A servo for model cars hangs in its frame by this cover, which also closes the gear room and holds the shafts' upper ends. Dry, gritty use; 50,000 a year. x from mid-length, z from the servo's base, mm.
- Body below: 40.7 x 19.9 at z 18. Its lips, 0.8 high, locate the cover by the inside of its walls, with 0.05 play. Four 2 mm thread-forming screws rise at x ±18, y ±7.6 to z 23.2.
- Frame: face at z 19, 3 mm screws on 49.5 x 10.
- Output at x 11: bearing 6 x 10 x 2.5, z 26.8–29.3, outer ring held, 215 N. The Ø6 shaft passes out.
- Pin bushes Ø5 x 1.2 at x 0.25 and −8.75, lower faces z 26.4, up to 90 N; their Ø2 pins end at z 27.5.
- Gears: Ø16.1 at x 11 to z 24; Ø14.5 at x 0.25 to z 26.2; Ø14.8 at x −8.75 to z 20.5, its Ø9.6 hub to z 23.9.
- Output lug, 2.4 wide, radius 6.4, z 23.8–26.2: stop it at ±95° from +x against 0.69 N·m.
- Highest point z 34, but below z 30.6 at the output, where the horn's Ø9 hub begins.

Bearing, bushes, stops and mounting tabs must keep their places to each other, so one moulding in PA6-GF30 carries them all. Side walls are 1.0 mm, the roof 1.2 mm.

The bearing's pocket is 0.05 mm tight and grips 2.3 mm of the ring: 215 / (10 x 2.3) = 9 MPa. Its shoulder touches the outer ring only. Grooves round the collar keep the boss from becoming a thick lump. The short groove is 1.0 mm wide, the long one 1.4 mm. With the long one's outer radius of 7.5 mm it would reach x 3.5, and the boss of the middle bush, which reaches x 3.75, would cover its mouth by 0.25 mm, so that no straight core could form it. Its outer radius of 7.1 mm ends it at x 3.9, 0.15 mm clear of that boss. The bushes put 90 / (5 x 1.2) = 15 MPa on their seats.

Two angle ribs under the roof meet the lug face to face. At stall they take 690 / 5.8 = 119 N, and a slanted brace leads it past the middle gear into the side wall. A hit at full speed is harder and must be tested.

The tabs are 2.6 mm thick with 4.5 mm holes, open to the ends. The screws reach 5.2 mm into pilot holes of 1.7 mm. The boss tops out at z 30.2, 0.4 mm under the horn's hub.

The part in FreeCAD (millimetres):

```python
"""Gear cover."""

import math
import FreeCAD as App
import Part
from FreeCAD import Vector

case_length, case_width, corner_r = 41, 20.2, 1.3  # at the lower seam, where it is widest
low_seam_z, deck_z, shoulder_z, roof_z = 3, 18, 24.4, 28.4
edge_r = 0.6
draft = 0.6
lead_in = 0.3
wall = 1.0
roof = 1.2
deck = 1.5
inside_r = 0.3
nose_x, nose_sweep, nose_slope, crest_r, shoulder_r = -19.9, 28, 48, 4.5, 0.3
ramp_width, ramp_foot_x, ramp_head_x = 6.6, -19.5, -11
boss_d, boss_z, boss_r = 16.8, 30.2, 1.4
dimple_x, dimple_d, dimple_depth = 1.2, 1.8, 0.1
tab_span, tab_width, tab_z, tab_thickness, tab_r = 54.5, 19.4, 19, 2.6, 0.5
mount_pitch_x, mount_pitch_y, mount_d, mount_slot = 49.5, 9.8, 4.5, 2.8
tab_rib_width, tab_rib_height, tab_rib_end_x = 1.8, 0.8, 25
screw_pitch_x = 36
screw_pitch_y = 15.2
screw_d = 2
screw_clear_d = 2.2
screw_pilot_d = 1.7
pilot_top_z = 23.7
motor_module, motor_pinion_teeth, first_wheel_teeth = 0.3, 10, 50
output_module, third_pinion_teeth, output_wheel_teeth = 0.5, 12, 31
output_x = 11
centre_x = output_x - output_module * (third_pinion_teeth + output_wheel_teeth) / 2
motor_x = centre_x - motor_module * (motor_pinion_teeth + first_wheel_teeth) / 2
pin_d = 2
pin_top_z = 27.5
pin_end_play = 0.2
pin_lead_in = 0.15
seat_d, seat_length, seat_boss_d, seat_press = 5, 1.2, 7, 0.05  # seat_press holds for all that is pressed into plastic
first_length, third_length = 3.1, 5.4
edge_break = 0.1
end_play = 0.2
wheel_gap = 0.35
ceiling_z = deck_z - deck
thrust_z = ceiling_z + seat_length
pin_boss_z = thrust_z + first_length + third_length + end_play
bearing_outside, bearing_width, bearing_ring = 10, 2.5, 0.55  # MR106, open
output_z, output_face, output_play = 19.1, 4.7, 0.15
upper_z = 26.8
collar_z = 26.7
ring_relief = 0.2
shaft_hole_d = 6.6
boss_core_d, boss_core_arcs = 12.2, ((0, 170, 1.4), (180, 60, 1))  # inner diameter; middle, angle and width of each arc. The short one keeps clear of the middle bush's boss, so that the mould's core can form it
stop_angle = 95
lug_width = 2.4
stop_rib = 1.6
stop_length = 2.8
brace_angle, brace_length = 40, 8
wheel_top_z = output_z + output_face
UP = Vector(0, 0, 1)


def tan(angle):
    return math.tan(math.radians(angle))


def polar(radius, angle):
    return Vector(radius * math.cos(math.radians(angle)), radius * math.sin(math.radians(angle)), 0)


def prism(points, direction):
    """Extrudes the polygon through these points."""
    return Part.Face(Part.makePolygon(points + points[:1])).extrude(direction)


def plate(curves, height):
    """Extrudes a closed profile of curves upwards."""
    return Part.Face(Part.Wire([c.toShape() for c in curves])).extrude(UP * height)


def rounded_outline(corners, z):
    """A level wire with square corners, each given as x, y and radius."""
    points = [Vector(x, y, z) for x, y, r in corners]
    arcs = []
    for i, (x, y, r) in enumerate(corners):
        corner = points[i]
        back = (points[i - 1] - corner).normalize()
        on = (points[(i + 1) % len(points)] - corner).normalize()
        middle = corner + (back + on) * (r * (1 - math.sqrt(0.5)))
        arcs.append((corner + back * r, middle, corner + on * r))
    edges = []
    for i, arc in enumerate(arcs):
        edges.append(Part.LineSegment(arcs[i - 1][2], arc[0]).toShape())
        edges.append(Part.Arc(*arc).toShape())
    return Part.Wire(edges)


def rounded_rectangle(length, width, r, z):
    x, y = length / 2, width / 2
    return rounded_outline([(x, y, r), (-x, y, r), (-x, -y, r), (x, -y, r)], z)


def seat(x, z, d, depth, lead):
    """The cutters of a flat-bottomed seat with a lead-in, open downwards."""
    mouth = Vector(x, 0, z)
    return [Part.makeCylinder(d / 2, depth, mouth), Part.makeCone(d / 2 + lead, d / 2, lead, mouth)]


def lean(z):
    """How far the draft has drawn the case's outside in at this height."""
    return abs(z - low_seam_z) * tan(draft)


def inside_x(z):
    return case_length / 2 - lean(z) - wall


def inside_y(z):
    return case_width / 2 - lean(z) - wall


def case_outline(z):
    return rounded_rectangle(case_length - 2 * lean(z), case_width - 2 * lean(z), corner_r - lean(z), z)


def room_outline(z, block_r):
    """The inside of the case, with a block in each corner round the screw."""
    block_x, block_y = screw_pitch_x / 2 - block_r, screw_pitch_y / 2 - block_r
    quarter = [(inside_x(z), block_y, wall / 2), (block_x, block_y, block_r), (block_x, inside_y(z), wall / 2)]
    corners = list(quarter)
    corners += [(-x, y, r) for x, y, r in reversed(quarter)]
    corners += [(-x, -y, r) for x, y, r in quarter]
    corners += [(x, -y, r) for x, y, r in reversed(quarter)]
    return rounded_outline(corners, z)


def nose_cut(inset):
    """What the nose lacks: two swept facets down to the shoulder, and the ramp between them. The inset gives the inside."""
    rise, reach = 8, 15
    facets = []
    for side in (1, -1):
        inward = polar(1, -side * nose_sweep)
        along = inward.cross(UP)
        foot = inset * tan(nose_slope / 2)
        start = Vector(nose_x, side * ramp_width / 2, shoulder_z) - along * reach
        profile = [(-reach, -inset), (foot, -inset), (foot + rise / tan(nose_slope), rise - inset), (-reach, rise - inset)]
        facets.append(prism([start + inward * x + UP * z for x, z in profile], along * (2 * reach)))
    slope = (roof_z - shoulder_z) / (ramp_head_x - ramp_foot_x)
    foot = ramp_foot_x + inset * math.tan(math.atan(slope) / 2)
    half_width = ramp_width / 2 + min(inset, wall)
    start = Vector(foot, -half_width, shoulder_z - inset)
    profile = [(-reach, 0), (0, 0), (rise / slope, rise), (-reach, rise)]
    ramp = prism([start + Vector(x, 0, z) for x, z in profile], Vector(0, 2 * half_width, 0))
    return ramp.fuse(facets).removeSplitter()


under_roof, seat_top = roof_z - roof, upper_z + bearing_width
cover = Part.makeLoft([case_outline(deck_z), case_outline(roof_z)], True, True)
cover = cover.cut(nose_cut(0)).removeSplitter()
crests = [e for e in cover.Edges if e.CenterOfMass.z > roof_z - 0.01 and e.CenterOfMass.x < ramp_head_x
          and ramp_width / 2 + 1 < abs(e.CenterOfMass.y) < case_width / 2 - 1]
cover = cover.makeFillet(crest_r, crests)
sides = [e for e in cover.Edges if e.CenterOfMass.z > roof_z - 0.01
         and abs(e.CenterOfMass.y) > case_width / 2 - edge_r and e.Length > case_width]
cover = cover.makeFillet(edge_r, sides)
shoulder = [e for e in cover.Edges if abs(e.CenterOfMass.z - shoulder_z) < 0.01]
cover = cover.makeFillet(shoulder_r, [min(shoulder, key=lambda e: e.CenterOfMass.x)])

# Bearing boss and dimple
boss = Part.makeCylinder(boss_d / 2, boss_z - under_roof, Vector(output_x, 0, under_roof))
boss = boss.makeFillet(boss_r, [e for e in boss.Edges if e.CenterOfMass.z > boss_z - 0.01])
cover = cover.fuse(boss)
cover = cover.cut(Part.makeCylinder(dimple_d / 2, dimple_depth, Vector(dimple_x, 0, roof_z - dimple_depth)))

# Tabs, each with a low rib
tabs = Part.Face(rounded_rectangle(tab_span, tab_width, tab_r, tab_z)).extrude(UP * tab_thickness)
mounts = []
for side in (1, -1):
    for y in (-mount_pitch_y / 2, mount_pitch_y / 2):
        x = side * mount_pitch_x / 2
        mounts.append(Part.makeCylinder(mount_d / 2, tab_thickness, Vector(x, y, tab_z)))
        mounts.append(Part.makeBox(mount_d, mount_slot, tab_thickness, Vector(min(x, x + side * mount_d), y - mount_slot / 2, tab_z)))
tabs = tabs.cut(mounts)
rib_x, rib_y, tab_top_z = tab_rib_end_x - tab_rib_width / 2, tab_rib_width / 2, tab_z + tab_thickness
a, b = Vector(-rib_x, -rib_y, tab_top_z), Vector(rib_x, -rib_y, tab_top_z)
c, d = Vector(rib_x, rib_y, tab_top_z), Vector(-rib_x, rib_y, tab_top_z)
ribs = plate([
    Part.LineSegment(a, b),
    Part.Arc(b, Vector(tab_rib_end_x, 0, tab_top_z), c),
    Part.LineSegment(c, d),
    Part.Arc(d, Vector(-tab_rib_end_x, 0, tab_top_z), a),
], tab_rib_height)
ribs = ribs.makeFillet(tab_r, [e for e in ribs.Edges if e.CenterOfMass.z > tab_top_z + tab_rib_height - 0.01])
cover = cover.fuse(tabs).fuse(ribs).removeSplitter()

# Gear room
room = Part.makeLoft([
    room_outline(deck_z, screw_d),
    room_outline(under_roof, screw_d + (under_roof - deck_z) * tan(draft)),
], True, True)
room = room.makeFillet(inside_r, [e for e in room.Edges if e.CenterOfMass.z > under_roof - 0.01])
cover = cover.cut(room.cut(nose_cut(roof)))

# Pilot holes, which go on as coring at the output end
pilot_r, sink_r = screw_pilot_d / 2, screw_clear_d / 2
core_length = under_roof - pilot_top_z
pilots = []
for y in (-screw_pitch_y / 2, screw_pitch_y / 2):
    for x in (-screw_pitch_x / 2, screw_pitch_x / 2):
        pilots.append(Part.makeCylinder(pilot_r, pilot_top_z - deck_z, Vector(x, y, deck_z)))
        pilots.append(Part.makeCone(sink_r, pilot_r, (sink_r - pilot_r) / tan(60 / 2), Vector(x, y, deck_z)))
    pilots.append(Part.makeCone(pilot_r, pilot_r - core_length * tan(2 * draft), core_length, Vector(screw_pitch_x / 2, y, pilot_top_z)))
cover = cover.cut(pilots)

# Bearing pocket in a collar, which bears on the outer ring only, and the coring of its boss
mouth = Vector(output_x, 0, collar_z)
cover = cover.fuse(Part.makeCylinder(boss_core_d / 2 - edge_break, under_roof - collar_z, mouth))
pocket = seat(output_x, collar_z, bearing_outside - seat_press, seat_top - collar_z, lead_in)
pocket.append(Part.makeCylinder(bearing_outside / 2 - bearing_ring, seat_top + ring_relief - collar_z, mouth))
pocket.append(Part.makeCylinder(shaft_hole_d / 2, boss_z - deck_z, mouth))
cover = cover.cut(pocket)
core_centre = Vector(output_x, 0, under_roof)
cores = []
for middle, arc, width in boss_core_arcs:
    inner, outer = boss_core_d / 2, boss_core_d / 2 + width
    start, end = middle - arc / 2, middle + arc / 2
    start_tip = core_centre + polar((inner + outer) / 2, start) + polar(width / 2, start - 90)
    end_tip = core_centre + polar((inner + outer) / 2, end) + polar(width / 2, end + 90)
    a, b = core_centre + polar(outer, start), core_centre + polar(outer, end)
    c, d = core_centre + polar(inner, end), core_centre + polar(inner, start)
    cores.append(plate([
        Part.Arc(a, core_centre + polar(outer, middle), b),
        Part.Arc(b, end_tip, c),
        Part.Arc(c, core_centre + polar(inner, middle), d),
        Part.Arc(d, start_tip, a),
    ], boss_z - roof - under_roof))
cover = cover.cut(cores)

# Two angle ribs meet the output's lug face to face: one leg takes the thrust, and a brace leads it past the third wheel into the wall; the other ties it to the wall
rib_start, rib_end, rib_z = bearing_outside / 2 + lead_in, inside_y(under_roof) + wall / 2, wheel_top_z + output_play + wheel_gap
rib_height = under_roof - rib_z
corner = Vector(rib_start, lug_width / 2, 0)
brace_corner = corner + Vector(0, stop_length, 0)
leg = Part.makeBox(stop_rib, stop_length, rib_height, corner)
tie = Part.makeBox(rib_end - rib_start + edge_break, stop_rib, rib_height, corner)
brace = Part.makeBox(stop_rib, brace_length, rib_height, brace_corner).rotated(brace_corner, UP, -brace_angle)
stop = leg.fuse([tie, brace]).removeSplitter()
stop = stop.rotated(Vector(0, 0, 0), UP, stop_angle).translated(Vector(output_x, 0, rib_z))
stop = stop.common(Part.makeBox(case_length, 2 * rib_end, rib_height, Vector(-case_length / 2, -rib_end, rib_z)))
cover = cover.fuse([stop, stop.mirror(Vector(0, 0, 0), Vector(0, 1, 0))])

# Seats of the pins' bushes
for x in (centre_x, motor_x):
    mouth = Vector(x, 0, pin_boss_z)
    cover = cover.fuse(Part.makeCylinder(seat_boss_d / 2, under_roof - pin_boss_z, mouth))
    bush_seat = seat(x, pin_boss_z, seat_d - seat_press, seat_length, pin_lead_in)
    bush_seat.append(Part.makeCylinder(pin_d / 2 + pin_lead_in, pin_top_z + pin_end_play - pin_boss_z, mouth))
    cover = cover.cut(bush_seat)

result = cover.removeSplitter()
Part.show(result)
```
